A work lamp stands in front of the sloping upper edge of a mine vehicle's side housing, and needs something to stand on.
- The lamp's bracket, 102 mm wide and 30 mm deep, is held by one upright M8 bolt. This bolt is the datum.
- The housing's face rises rearward at 52° to the level, from a line 46 mm behind the bolt at the height of the support's underside.
- Two M6 bolts go through that face, 110 mm apart and 25 mm above that line.
- Lamp and bracket weigh about 2 kg, centred 100 mm above the support's underside; allow for shocks of 5 g in any direction.
- Wet, and knocked now and then.
- Make 100 a year.

One fold does the job: a foot that lies on the slope and a level shelf in front of it. I cut it from 3 mm S235 by laser and fold it by 52° with a 3 mm inside radius.

It is 140 mm wide, so the two M6 holes, 110 mm apart, keep 15 mm to each side edge. The foot runs 52 mm up the slope. The shelf reaches 76 mm forward, 30 mm beyond the lamp's bolt, and so carries the bracket's whole depth.

At 5 g the lamp pushes with about 100 N, and fore and aft this acts 100 mm above the fold. That is 10 N m on a section of 140 × 3² / 6 = 210 mm³, or 48 MPa, so the sheet needs no ribs. It is painted before fitting.

The shelf's two front corners stand out beside the lamp about 1 m above the ground, and if square they can gash whoever walks into them. So I round them by 10 mm in the laser's outline, which stays clear of the bracket, and break all edges before painting.

The model, in CadQuery:

```python
"""Lamp shelf. x points forward and z up; the lamp's bolt stands at x = 800, y = 0, and the shelf's underside lies at z = 1030."""

import math
import cadquery as cq

CLEAR = {4: 4.5, 5: 5.5, 6: 6.6, 8: 9, 10: 11, 12: 13.5, 16: 17.5}  # clearance holes, ISO 273 medium
BODY_LOW = 460
BODY_TOP = 1080
BODY_REAR = -860
BODY_FRONT = 785
HOUSING = [(682, BODY_LOW), (BODY_FRONT, 685), (BODY_FRONT, 990), (715, BODY_TOP), (BODY_REAR, BODY_TOP), (BODY_REAR, BODY_LOW)]
LAMP_X = 800
LAMP_SHELF_Z = 1030
LAMP_SHELF_T = 3

(low_x, low_z), (high_x, high_z) = HOUSING[2:4]
run, rise = low_x - high_x, high_z - low_z
slope = math.atan2(rise, run)
out_x, out_z = math.sin(slope), math.cos(slope)  # square to the housing's sloping face


def on_facet(along):
    """The point (x, z) at a fraction of the way up the housing's sloping face."""
    return low_x - run * along, low_z + rise * along


foot_x, foot_z = on_facet(0.9)
knee = on_facet((LAMP_SHELF_Z - low_z) / rise)[0]
inner_knee = knee + LAMP_SHELF_T * math.tan(slope / 2)
shelf_top = LAMP_SHELF_Z + LAMP_SHELF_T

shelf = (
    cq.Workplane("XZ")
    .polyline([
        (foot_x, foot_z),
        (knee, LAMP_SHELF_Z),
        (LAMP_X + 30, LAMP_SHELF_Z),
        (LAMP_X + 30, shelf_top),
        (inner_knee, shelf_top),
        (foot_x + LAMP_SHELF_T * out_x, foot_z + LAMP_SHELF_T * out_z),
    ])
    .close()
    .extrude(70, both=True)
)

# the bend, inside and outside
shelf = shelf.edges(cq.selectors.NearestToPointSelector((inner_knee, 0, shelf_top))).fillet(LAMP_SHELF_T)
shelf = shelf.edges(cq.selectors.NearestToPointSelector((knee, 0, LAMP_SHELF_Z))).fillet(2 * LAMP_SHELF_T)

shelf = shelf.edges("|Z").fillet(10)  # the two front corners, which people can walk into

bolt_x, bolt_z = on_facet(0.72)
housing_holes = (
    cq.Workplane(cq.Plane(origin=(bolt_x, 0, bolt_z), xDir=(0, 1, 0), normal=(out_x, 0, out_z)))
    .pushPoints([(-55, 0), (55, 0)])
    .circle(CLEAR[6] / 2)
    .extrude(6, both=True)
)
lamp_hole = (
    cq.Workplane("XY", origin=(LAMP_X, 0, LAMP_SHELF_Z))
    .circle(CLEAR[8] / 2)
    .extrude(15, both=True)
)

result = shelf.cut(housing_holes).cut(lamp_hole)
```
